Two rubber lip seals sit on a 4 mm motor shaft where it leaves the dry side of an underwater vacuum. Nothing yet stops water pressure from pushing them toward the motor. We need a small retainer, 50,000 a year.

From the seals' rear face as datum, going toward the motor:

- the seals are 10 mm across, in a bore of that size;
- at the datum that bore steps out to 13.1 mm and stays about that wide;
- the motor's 13 mm pilot enters the same bore and ends 2 mm behind the datum.

At 3 m the pool pushes on the seals with 0.03 MPa. The shaft turns at 4,400 rpm and must not be touched. Grease from the seals will reach the part. It should drop in before the motor, with no fastener of its own.

The space between seals and motor pilot is 2 mm, so the ring is trapped there once the motor is screwed on. It needs no fixing. But a 2 mm ring would have no play between the bore's step and the pilot: a ring slightly thick, or a pilot slightly long, would hold the motor off its seat. So the ring is 1.8 mm thick, which leaves 0.2 mm of play. The seals can creep back by about that much, which does no harm.

The load is small: 0.03 MPa over a 10 mm seal is about 2.4 N. Acetal is ample, does not mind grease, and would wear gently if the shaft ever touched it. A moulded ring is cheapest at this volume.

The outside is 12.8 mm, loose in the 13.1 mm bore, so it cannot disturb how the pilot centres. The hole is 5.4 mm, which leaves 0.7 mm round the shaft and still backs most of the seal's face. The edge toward the seals has a 0.4 mm chamfer to clear the corner of the step. One side is cut flat at 5.6 mm from the axis. That leaves room for the gate's mark, and still covers the seal's 5 mm radius.

The part in build123d (millimetres):

```python
"""Seal retainer. It stands on the motor's pilot at z = 0; the brief's datum, the seals' rear face, is at z = 2."""

from build123d import *

CUT = Mode.SUBTRACT
X = Vector(1, 0, 0)
Y = Vector(0, 1, 0)
MOTOR_PILOT = 13
SHAFT_D = 4
RETAINER_L = 1.8  # 0.2 less than the space between seals and pilot, so that the motor seats
RETAINER_FLAT = 5.6


def outline(plane, points):
    """A closed sketch; a point given as [x, y] is the middle of an arc between its neighbours, and one given as (x, y, radius) is a rounded corner."""
    with BuildSketch(plane) as sketch:
        with BuildLine():
            for k, start in enumerate(points):
                after = points[(k + 1) % len(points)]
                if isinstance(after, list):
                    ThreePointArc(start[:2], tuple(after), points[(k + 2) % len(points)][:2])
                elif not isinstance(start, list):
                    Line(start[:2], after[:2])
        make_face()
        for x, y, radius in (point for point in points if len(point) == 3):
            fillet(sketch.vertices().sort_by_distance((x, y, 0))[0], radius)
    return sketch.sketch


def turn(points, axis=Axis.X, mode=Mode.ADD):
    """Revolves (along, radius) points about an axis."""
    side = Y if abs(axis.direction.Y) < 0.9 else X
    plane = Plane(axis.position, x_dir=axis.direction, z_dir=axis.direction.cross(side))
    return revolve(outline(plane, points), axis, mode=mode)


def block(xs, ys, zs, mode=Mode.ADD):
    add(Solid.make_box(*(abs(b - a) for a, b in (xs, ys, zs)), Plane((min(xs), min(ys), min(zs)))), mode=mode)


with BuildPart() as ring:
    bore = SHAFT_D / 2 + 0.7
    turn([(0, bore), (0, MOTOR_PILOT / 2 - 0.1), (RETAINER_L - 0.4, MOTOR_PILOT / 2 - 0.1), (RETAINER_L, MOTOR_PILOT / 2 - 0.5), (RETAINER_L, bore)], Axis.Z)
    block((RETAINER_FLAT, MOTOR_PILOT), (-5, 5), (0, RETAINER_L), CUT)  # room for the gate's vestige

result = ring.part
```
